The handle of a manual eight-channel pipette holds the metering cartridge, plunger and ejector, and hangs on one finger. Heights count from its lower end, x rearward from the plunger axis.

- Cartridge, entering from below: 22.6 mm across at 12.5, tapering to 21.3 at its shoulder at 74.5, with a 14 mm tower above. Two 5.2 mm posts at x 13.2, y ±5.5 key it.
- Cartridge retainer: M24 × 1, from 8.5 to 12.5. Coupler below it: same thread, flange 25.6 × 1.5 mm.
- Ejector: bar in the spine up to 100.5, 10 mm wide and reaching back to x 23.6 at its foot and 22.5 at its top; on it a 4 mm pin at x 18.7; spring foot at 103; button's stem 8.3 × 11.3 mm, its lower end at 123, travel 7 mm.
- On one side: window 7.6 × 29.5 mm centred at 56.2, calibration access 9 × 3 mm at 27.5.
- Plunger stem 13.3 mm; knob descends to 161.5.
- A soft grip covers the front.
- Loads: 50 N on plunger or ejector; 300 g hanging.
- At most 36 mm thick.
- 70% ethanol, 121 °C steam.
- 10,000 a year.

The cartridge enters from below, so one straight core can form bore and spine. The body is injection moulded in glass-filled PP, which bears ethanol and steam and gives a PP-compatible soft grip something to bond to.

The bore narrows 0.6° a side, from 22.8 to 21.5 mm, so the core draws out. The cartridge has the same taper and keeps 0.2 mm of play along its length. Four ribs above the bore stop its shoulder, and the open rear spine takes its posts, so turning the volume knob cannot turn it.

A rough push of 50 N reaches the retainer's 4 mm of thread, of which the open spine leaves about 70% of the circumference: 50 / (0.7 × π × 24 × 4 / 2) = 0.5 MPa.

A 2.5 mm shelf across the spine carries the ejector spring and guides the pin in a 4.3 mm hole. Two ribs end at 116 mm and stop the button after its 7 mm.

The bare side walls are about 3 mm thick. The hook has a 4 mm wide gusset beneath it, which stiffens it under the soft grip.

CAD program (build123d, mm):

```python
"""Body."""

from functools import cache
from math import radians, tan
from build123d import *

CUT, KEEP = Mode.SUBTRACT, Mode.INTERSECT
DRAFT = 0.6
PLAY = 0.3  # on the diameter, between mouldings that run on each other
EJECT = 7
HANDLE_HALF, SPINE_X = 14.5, 26.5  # half depth
BELLY = [(0, 15.6), (20, 16.7), (40, 18.1), (60, 19.2), (80, 19.6), (100, 19), (120, 17.7), (140, 16.6), (165, 16)]
CROWN = [(-48.6, 144), (-47, 151.5), (-42, 157.4), (-33, 160.6), (-24, 160.5), (-15, 159.4), (-6, 158.8), (2, 158.3), (9, 156.4), (16, 152.5)]
SHOULDER, SHOULDER_ANGLE = (25.5, 129.3), 33
SHOULDER_PLANE = Plane((SHOULDER[0], 0, SHOULDER[1])).rotated((0, SHOULDER_ANGLE, 0))
NECK_X = 14
NECK_Y = 13
HOOK_AT, HOOK_R, HOOK_HALF = (-34, 135), 17.5, 9
GRIP_T = 1.2
GRIP_X = 11.9
CORE_BELLY = 0.35  # the share of the belly that the body fills under the grip
PANEL = [(-6.2, 19), (6.8, 26), (6.8, 114.3), (-6.2, 119.3)]
WINDOW_W, WINDOW_L, WINDOW_Z, LEDGE_Y, LEDGE = 7.6, 29.5, 56.2, 12.5, 0.8
SLOT_W, SLOT_H = 9, 3
COUPLER_THREAD = 24
BORE_D, CHANNEL_END, CEILING = 22.8, 24, 155.5
SEAT_RIBS, SEAT_RIB_R, SEAT_RIB_W = (-144, -76, 76, 144), 7.8, 2.4  # angles, and sizes at the ends, where the cartridge seats
EJECTOR_X, PIN_D, SHELF, SHELF_T = 18.7, 4, 100.5, 2.5
BUTTON_Z = 123
BUTTON_W = 8
BUTTON_D = 11
STEM_D = 13
COUPLER_FLANGE = 25.6
COUPLER_Z = 1.5
CARTRIDGE_Z = 12.5
THREAD_END = 13.5
FIRST_STOP = 26
STEP_Z = 74.5


def lean(length, taper=DRAFT):
    """What a drafted wall moves in over this length."""
    return abs(length) * tan(radians(taper))


def bore_at(height):
    return BORE_D - 2 * lean(height - CARTRIDGE_Z)


def channel_at(x, height=0):
    """Half the width of the room in the handle's spine."""
    return 6.3 + 0.19 * (CHANNEL_END - x) - lean(height)


def shoulder_at(x):
    return SHOULDER[1] + (SHOULDER[0] - x) * tan(radians(SHOULDER_ANGLE))


def boss(d, z0, z1, mode=Mode.ADD, at=(0, 0), plane=Plane.XY, taper=DRAFT):
    """A round boss or hole in the part being built: d across at z0, narrowing toward z1."""
    base = Plane(plane.from_local_coords((*at, z0)), plane.x_dir, plane.z_dir * (1 if z1 > z0 else -1))
    length = abs(z1 - z0)
    add(Solid.make_cone(d / 2, d / 2 - lean(length, taper), length, base) if taper else Solid.make_cylinder(d / 2, length, base), mode=mode)


def pad(w, h, z0, z1, mode=Mode.ADD, at=(0, 0), r=0, plane=Plane.XY, taper=DRAFT):
    """A rectangular pad or pocket in the part being built: w by h at z0, narrowing toward z1."""
    with BuildSketch(plane.offset(z0)) as outline:
        with Locations(at):
            RectangleRounded(w, h, r) if r else Rectangle(w, h)
    extrude(outline.sketch, z1 - z0, taper=taper, mode=mode)


@cache
def column(inset=0, core=False):
    """The handle's shaft: an elliptic front, flanks that close in, a narrow spine."""
    with BuildPart() as part:
        for z, front in BELLY:
            y, x = HANDLE_HALF - lean(z * 0.85) - inset, SPINE_X - lean(z * 0.7) - inset
            flank = [(0, y), (7, y - 1.3), (14, y - 3.4), (x - 5, y - 5.2), (x - 1.2, y - 7.6)]
            reach = y + 1 + CORE_BELLY * (front - BELLY[0][1]) if core else front - inset
            with BuildSketch(Plane.XY.offset(z)):
                with BuildLine():
                    EllipticalCenterArc((0, 0), reach, y, start_angle=90, arc_size=180)
                    Spline(*flank, (x, 0), *[(u, -v) for u, v in flank[::-1]], tangents=[(1, 0), (-1, 0)])
                make_face()
        loft()
    return part.part


def hook(at, radius, half, rounding, sweep):
    """A bar with a rounded underside, bent about a finger."""
    with BuildPart() as part:
        with BuildSketch(Plane.XY.offset(at[1])):
            with BuildLine():
                x = at[0] + radius + rounding
                EllipticalCenterArc((x, 0), rounding, half, start_angle=90, arc_size=180)
                Polyline((x, half), (6, half), (6, -half), (x, -half))
            make_face()
        revolve(axis=Axis((at[0], 0, at[1]), (0, -1, 0)), revolution_arc=sweep)
    return part.part


@cache
def handle_form():
    """The outside of body and grip together."""
    with BuildPart() as head:
        with BuildSketch(Plane.XY.offset(130)):
            Ellipse(NECK_X, NECK_Y)
        with BuildSketch(Plane.XY.offset(165)):
            Ellipse(NECK_X - lean(35), NECK_Y - lean(35))
        loft()
        add(hook(HOOK_AT, HOOK_R, HOOK_HALF, 8, 141))
        with BuildSketch(Plane.XZ):
            with BuildLine():
                Spline(*CROWN)
                Polyline(CROWN[-1], (CROWN[-1][0], 120), (CROWN[0][0], 120), CROWN[0])
            make_face()
        extrude(amount=20, both=True, mode=KEEP)
        fillet(head.faces().sort_by(Axis.Z)[-1].edges().filter_by(lambda edge: edge.center().X > 0), 1.2)
    with BuildPart() as form:
        add(column())
        split(bisect_by=SHOULDER_PLANE, keep=Keep.BOTTOM)
        add(head.part)
    return form.part


@cache
def grip_room(inset=0):
    """Where the soft grip lies: round the front and under the hook, framing a panel on each side."""
    with BuildPart() as room:
        with BuildSketch(Plane.XZ) as outline:
            with BuildLine():
                rim = Spline((-46.6, 149), (-45, 152.6), (-41, 156.6), (-33, 159.3), (-26, 159.2), (-19, shoulder_at(-19) - 1.7))
                Polyline(rim @ 1, (GRIP_X, shoulder_at(GRIP_X) - 1.7), (GRIP_X, 21), (-24, -1), (-42, 144), rim @ 0)
            make_face()
            fillet(outline.vertices().group_by(Axis.X)[-1], 7)
            with BuildSketch(mode=CUT) as panel:
                Polygon(*PANEL, align=None)
                fillet(panel.vertices().group_by(Axis.X)[-1], 2)
                fillet(panel.vertices().group_by(Axis.X)[0], 0.5)
            if inset:
                offset(amount=-inset, kind=Kind.INTERSECTION)
        extrude(amount=20, both=True)
        with BuildSketch():  # the rear step stands square to the flank, which gives it draft
            with Locations((GRIP_X - 3.5 - inset, 0)):
                Polygon((0, 0), (6, -20), (10, -20), (10, 20), (6, 20), align=None)
        extrude(amount=CEILING, mode=CUT)
        add(column(GRIP_T - inset, core=True), mode=CUT)
        add(hook((-28.5, 134.5), 23.3 - inset, HOOK_HALF - 2.2 + inset, 4 + inset, 145), mode=CUT)  # the hook's stiff core
        add(hook(HOOK_AT, HOOK_R + 2.5 - inset, 2 + inset, 1.5 + inset, 122), mode=CUT)  # and its gusset
    return room.part


@cache
def mechanism_room():
    # thread and bore for the mechanism, open toward the spine, where the ejector runs
    with BuildPart() as room:
        with BuildSketch() as channel:
            Polygon(*[(x, -channel_at(x)) for x in (4, CHANNEL_END)], *[(x, channel_at(x)) for x in (CHANNEL_END, 4)], align=None)
            fillet(channel.vertices().group_by(Axis.X)[-1], 2)
        extrude(amount=CEILING, taper=DRAFT)
        split(bisect_by=SHOULDER_PLANE.offset(-2.2), keep=Keep.BOTTOM)
        pad(16, 30, CEILING, SHELF, CUT, at=(EJECTOR_X + 1.4, 0))
        boss(COUPLER_FLANGE + PLAY, 0, COUPLER_Z)
        boss(COUPLER_THREAD, 0, THREAD_END, taper=0)
        boss(BORE_D, CARTRIDGE_Z, STEP_Z)
        for z in (STEP_Z, CEILING + 3):
            with BuildSketch(Plane.XY.offset(z)):
                Circle(bore_at(z) / 2 - 0.1)
                with Locations([Rot(0, 0, angle) * Pos(SEAT_RIB_R + 2, 0) for angle in SEAT_RIBS]):
                    Rectangle(4 + 2 * lean(z - STEP_Z), SEAT_RIB_W + 2 * lean(z - STEP_Z), mode=CUT)
        loft()
        split(bisect_by=Plane.XY.offset(CEILING).rotated((0, 10, 0)), keep=Keep.BOTTOM)
    return room.part


def calibration_slot(mode, level=0):
    pad(SLOT_W, SLOT_H, 15, 7.5, mode, at=(0, FIRST_STOP + SLOT_H / 2 - level), r=0.5, plane=Plane.XZ)


@cache
def make_body():
    with BuildPart() as part:
        add(handle_form())
        add([grip_room(), mechanism_room()], mode=CUT)
        with BuildPart(mode=CUT):
            boss(STEM_D + 0.6, CEILING - 3, 165, taper=0)
            # the button's pocket, with two stop ribs
            pad(BUTTON_W + 0.9, BUTTON_D + 0.9, 140, SHELF + SHELF_T, at=(EJECTOR_X, 0), r=1.4)
            for y in (-5, 5):
                pad(1.8, 2.6, SHELF + SHELF_T, BUTTON_Z - EJECT, CUT, at=(EJECTOR_X, y))
            boss(PIN_D + PLAY, SHELF, SHELF + SHELF_T, at=(EJECTOR_X, 0), taper=0)
            # window with its ledge, and the calibration slot
            pad(WINDOW_W + 0.2, WINDOW_L + 0.2, 15, LEDGE_Y, at=(0, WINDOW_Z), plane=Plane.XZ)
            pad(WINDOW_W - 2 * LEDGE, WINDOW_L - 2 * LEDGE, LEDGE_Y, 9, at=(0, WINDOW_Z), plane=Plane.XZ)
            calibration_slot(Mode.ADD)
    return part.part


result = make_body()
```
